A robot arm's hollow foot stands on a steel table. Its wiring room opens downward and needs a cover.

- The opening is 97 mm across. Round it lies a recess 120 mm in diameter and 2.8 mm deep, measured from the table face.
- In the recess floor an O-ring of 100 × 1.5 mm lies in a groove 1.15 mm deep.
- Four M3 threads sit on a 110 mm circle, 90° apart.
- Nothing may stand out past the table face, or the arm would rock.
- The cover carries no load but the O-ring's push. It keeps out dust and splashes (IP54).
- It comes off only for service.
- 3,000 a year.

The cover only has to stay flat against the O-ring and below the table face, so it is a plain disc of 5052-H32 sheet, blanked and then countersunk.

Thickness is the one real choice. The recess allows 2.8 mm, and 2.5 mm leaves 0.3 mm of air above the table. The screw heads must sink fully, and a countersink for an M3 head goes 1.66 mm deep. That leaves 0.84 mm of straight hole under it; 1.5 mm sheet would be cut right through by the cone.

The disc is 119.4 mm across, so it drops into the recess with 0.3 mm all round. Bearing on the recess floor, it presses the O-ring from 1.5 to 1.15 mm, a squeeze of 23 %.

The part in CadQuery (millimetres):

```python
"""Foot cover. z = 0 is its outer face with the countersinks, 0.3 above the table; +z points up into the foot."""

import cadquery as cq

CLEAR = {2: 2.4, 3: 3.4, 4: 4.5, 5: 5.5, 6: 6.6}
SINK = 2.24  # ISO 10642 head, in thread diameters
FOOT = dict(cover_r=60, cover=2.5, screw_r=55)

cover = (
    cq.Workplane("XY")
    .circle(FOOT["cover_r"] - 0.3)
    .extrude(FOOT["cover"])
    .faces("<Z")
    .workplane(origin=(0, 0, 0))
    .polarArray(FOOT["screw_r"], 45, 360, 4)
    .cskHole(CLEAR[3], 3 * SINK, 90)
)

result = cover
```
